At the top of each leg strut of a lumbar exoskeleton, a free hinge lets the thigh move sideways while the drive's torque passes through it. Measured from the hinge pin, which is 6 mm thick and runs fore and aft, the strut is an octagonal carbon fibre tube that starts at 12 mm. It is 30 × 16 mm outside, with its corners cut back by 4 mm, and 27 × 13 inside, with corners of 3.1 mm, and has a hole for an M3 screw at 22 mm. The crank above has two outer lugs, each lined with a thrust washer, which leave 30.1 mm between the washers, and between them four fingers of 2.9 mm at 6.7 mm pitch. The ends of these fingers carry stop flats, 3.5 mm wide and 7.8 mm from the pin's axis, which end the travel at 45° outward and 35° inward. Measured along the flats, their middles lie 4.9 mm off that axis at the outward stop and 5.2 mm at the inward one. The thigh pushes 226 mm down the strut, with 141 N fore and aft, or 300 N sideways against a stop. The yearly need is 400.

The fore-and-aft push brings 141 × 0.226 = 32 N·m across the pin. Five fingers spread it over the full 30 mm width, each 3.2 mm thick with 3.5 mm gaps, so they run 0.3 mm clear of the crank's. Each is bored for a PTFE-lined bush round the pin. The bushes are 8 mm outside, and the bores are 8 H7 (8.000 to 8.015 mm), the seat that such bushes are made for. Bores of 7.98 mm would be too tight: a bush takes up the size of its seat, and with walls of up to 1.005 mm it could close to 5.97 mm and bind on the pin. The pin runs through bushes in the crank too, so the crank's designer is asked for 8 H7 there as well.

The floors of the gaps are the stops. They lie 7.8 mm from the pin, where the crank's flats land square on them. In a stumble, 68 N·m on a lever of about 4.9 mm gives 14 kN over 41 mm², or some 345 MPa. That settles the material: 7075, milled.

Below the hinge, a plug 34 mm long goes into the tube with 0.1 mm round it for glue. Its length spreads the bending over the thin carbon wall, and a tapped M3 hole takes the cross screw that backs up the bond.

The model, in CadQuery:

```python
"""Strut root."""

import cadquery as cq

PIN_D = 6
STOP_FACE = 7.8
STRUT_WIDE, STRUT_DEEP, STRUT_CORNER, STRUT_WALL, STRUT_X = 30, 16, 4, 1.5, (12, 236)
FINGER = 3.2
FINGER_GAP = 3.5
ROOT_PLUG = 34
ROOT_SCREW = 22


def octagon(wide, high, corner):
    x, y = wide / 2, high / 2
    return [(x, y - corner), (x - corner, y), (corner - x, y), (-x, y - corner), (-x, corner - y), (corner - x, -y), (x - corner, -y), (x, corner - y)]


FINGERS = [(k - 2) * (FINGER + FINGER_GAP) for k in range(5)]  # the strut root's five, along the pin
BUSH_SEAT = PIN_D + 2  # to H7: a tighter seat would close the bush on the pin


def strut_section(x, less):
    points = octagon(STRUT_WIDE - 2 * less, STRUT_DEEP - 2 * less, STRUT_CORNER - 0.6 * less)
    return cq.Workplane("YZ", origin=(x, 0, 0)).polyline(points).close()


def root_outline(end):
    return (
        cq.Workplane("XZ")
        .moveTo(0, STOP_FACE)
        .lineTo(STOP_FACE - 1, STRUT_DEEP / 2)
        .lineTo(end, STRUT_DEEP / 2)
        .lineTo(end, -STRUT_DEEP / 2)
        .lineTo(STOP_FACE - 1, -STRUT_DEEP / 2)
        .lineTo(0, -STOP_FACE)
        .threePointArc((-STOP_FACE, 0), (0, STOP_FACE))
        .close()
    )


gaps = (
    cq.Workplane("XY")
    .pushPoints([(-10, y + (FINGER + FINGER_GAP) / 2) for y in FINGERS[:-1]])
    .box(STOP_FACE + 10, FINGER_GAP, 20, centered=(False, True, True))
)

root = (
    root_outline(STRUT_X[0])
    .extrude(STRUT_WIDE / 2, both=True)
    .union(strut_section(STRUT_X[0], STRUT_WALL + 0.1).extrude(ROOT_PLUG))
    .cut(gaps)
    .cut(cq.Workplane("XZ").circle(BUSH_SEAT / 2).extrude(20, both=True))
)

# lead-ins for the bushes
root = root.faces("<Y or >Y").edges(cq.selectors.RadiusNthSelector(0)).chamfer(0.3)

root = root.cut(cq.Workplane("XY").center(ROOT_SCREW, 0).circle(3 / 2).extrude(10, both=True))

result = root
```
